The sensor cable to a stacker's forks hangs over a pulley on the moving mast, much as the lift chain does beside it. Design that pulley.

- Cable: 6 mm round, rubber-covered. Its two strands hang 72 mm apart, one on each side of the axis.
- Axle: a fixed steel shoulder screw, 10 mm in diameter, with 16 mm between its head and the washer behind.
- A steel pin crosses above; its underside is 45 mm from the axis.
- Pull: no more than 50 N in each strand.
- Motion: about five turns per lift, then back, at walking pace or slower.
- Nobody will grease it. Dry indoor air.
- The cable must not climb out when it goes slack for a moment.
- One per truck, 200 a year.

With no grease and only 100 N on the axle, a plastic wheel can run straight on the screw. Acetal slides well on steel and is kind to the cable's cover. At 200 a year I turn it from rod; a mould would not pay.

The bore is 10.2 on the 10 mm shoulder. Pressure there is 100 / (10 x 14) = 0.7 MPa, so no bush is needed. The wheel is 14 wide in a gap of 16, which leaves 1 on each side.

The groove's floor is 64.8 across, so the cable lies close to the 36 mm radius that its strands ask for. The groove is 8 wide for a 6 mm cable. Its flanges rise 8.6 above the floor, 2.6 higher than the cable, to hold it when it slackens. At 82 across, the rim passes 4 below the steel pin.

CAD program (CadQuery, mm):

```python
"""Cable pulley."""

import cadquery as cq

PULLEY_R = 36

# (radius, height)
profile = [(5.1, -7), (41, -7), (41, -4), (PULLEY_R - 3.6, -4), (PULLEY_R - 3.6, 4), (41, 4), (41, 7), (5.1, 7)]

pulley = cq.Workplane("XZ").polyline(profile).close().revolve(360, (0, 0), (0, 1))

result = pulley
```
